A small pinion turns freely on another gear's shaft in a servo, about 1,900 rpm faster than the shaft. It takes up to 0.30 N m from a wheel fixed to it and drives the next wheel.

The shaft is hardened and ground to 3.97 mm. Heights are from the bush flange on which the pinion stands. The shaft's shoulder is at 4.2, with a 0.4 mm fillet under it, and the pinion needs 0.1 mm of end float. The wheel that brings the torque is 1.3 mm thick and sits at the lower end; its hole can be broached to any tooth form up to 6.4 mm across. The driven wheel has 73 teeth, module 0.3, shift -0.43, on 14 mm centres, and lies from 1.6 to 3.8. It must turn 3.65 times slower. Grease is the only lubricant. Yearly quantity 1,500.

73 / 3.65 gives 20 teeth, and module 0.3 is set by the wheel. The tight spot is the wall between bore and roots. A shift of +0.6 fits the 14 mm centres and lifts the roots to 5.61 mm, which leaves 0.8 mm round the 4 mm bore.

Teeth and bore both wear, so it is 16MnCr5, case-hardened, with bore, tips and faces ground afterwards. The ground bore has 0.03 mm of play on the shaft.

It is 4.1 mm long in a 4.2 mm space. The hob cuts the full length. Over the lower 1.3 mm the teeth are then cropped to 6.41 mm, so the wheel, with its 6.4 mm hole, is pressed on with 0.01 mm of interference against a shoulder and the cropped teeth carry its torque; there is no wall to spare for a key. A 0.4 mm chamfer at the top of the bore clears the shaft's fillet, so the pinion bears on its face and not on the corner.

CAD program (build123d, mm):

```python
"""First pinion."""

import math
from collections import namedtuple
from build123d import *

EDGE = 0.3  # chamfer of edges and lead-ins
Gear = namedtuple("Gear", "module teeth shift")
PRESSURE_ANGLE, BACKLASH = 20, 0.03
FIRST_WHEEL = Gear(0.3, 81, -0.23)
FIRST_PINION = Gear(0.3, 20, 0.6)
Pair = namedtuple("Pair", "pinion wheel length face stub_length stub_d pilot_d")
FIRST = Pair(FIRST_PINION, FIRST_WHEEL, 4.1, 1.3, 1.3, 6.4, 5.8)
TIP_PRESS = 0.01
JOURNAL_FILLET = 0.4
JOURNAL_D = 4
JOURNAL_MOUTH_D = JOURNAL_D + 2 * JOURNAL_FILLET  # the chamfer at the top of the bore clears the shaft's fillet


def polar(radius, degrees, x=0):
    return (x + radius * math.cos(math.radians(degrees)), radius * math.sin(math.radians(degrees)))


def half_section(points):
    """The half section of a round piece, from (diameter, height) pairs."""
    with BuildSketch(Plane.XZ) as section:
        Polygon(*[(d / 2, z) for d, z in points], align=None)
    return section.sketch


def tip_d(gear):
    return gear.module * (gear.teeth + 2 + 2 * gear.shift)


def root_d(gear):
    return gear.module * (gear.teeth - 2.5 + 2 * gear.shift)


def base_d(gear):
    return gear.module * gear.teeth * math.cos(math.radians(PRESSURE_ANGLE))


def half_tooth(gear, d, thicker=0):
    """Half the angle that a tooth takes up at a diameter, in degrees."""
    pressure, local = math.radians(PRESSURE_ANGLE), math.acos(min(1, base_d(gear) / d))
    thickness = gear.module * (math.pi / 2 + 2 * gear.shift * math.tan(pressure)) - BACKLASH + thicker
    return math.degrees(thickness / (gear.module * gear.teeth) + math.tan(pressure) - pressure - math.tan(local) + local)


def toothed(gear, inner_d=None, outer_d=None, thicker=0):
    """Involute teeth between two diameters, the first one on +X."""
    inner_d, outer_d = inner_d or root_d(gear), outer_d or tip_d(gear) + 0.1
    foot_d, pitch, edges = max(inner_d, base_d(gear)), 360 / gear.teeth, []
    flank = (foot_d, (2 * foot_d + outer_d) / 3, outer_d)
    for k in range(gear.teeth):
        rise, fall = ([polar(d / 2, k * pitch + side * half_tooth(gear, d, thicker)) for d in flank] for side in (-1, 1))
        start, end, after = (polar(inner_d / 2, at * pitch + side * half_tooth(gear, inner_d, thicker)) for at, side in ((k, -1), (k, 1), (k + 1, -1)))
        if foot_d > inner_d:
            edges += [Edge.make_line(start, rise[0]), Edge.make_line(fall[0], end)]
        edges += [Edge.make_three_point_arc(*rise), Edge.make_three_point_arc(*fall),
                  Edge.make_three_point_arc(rise[2], polar(outer_d / 2, k * pitch), fall[2]),
                  Edge.make_three_point_arc(end, polar(inner_d / 2, (k + 0.5) * pitch), after)]
    return Face(Wire(edges))


def tooth_gaps(gear):
    with BuildSketch() as gaps:
        Circle(tip_d(gear) / 2 + 1)
        add(toothed(gear), mode=Mode.SUBTRACT)
    return gaps.sketch


def pinion_blank(pair, stock=0):
    """A pinion's outline from its cropped end, as (diameter, height); stock is left on the cropped teeth."""
    stub, tip = pair.stub_d + TIP_PRESS + stock, tip_d(pair.pinion)
    return [(stub - 2 * EDGE, 0), (stub, EDGE), (stub, pair.stub_length), (tip, pair.stub_length), (tip, pair.length - EDGE), (tip - 2 * EDGE, pair.length)]


top = FIRST.length
with BuildPart() as gear:
    revolve(half_section([(JOURNAL_D, 0), *pinion_blank(FIRST), (JOURNAL_MOUTH_D, top), (JOURNAL_D, top - JOURNAL_FILLET)]), Axis.Z)
    extrude(tooth_gaps(FIRST_PINION), top, mode=Mode.SUBTRACT)

result = gear.part
```
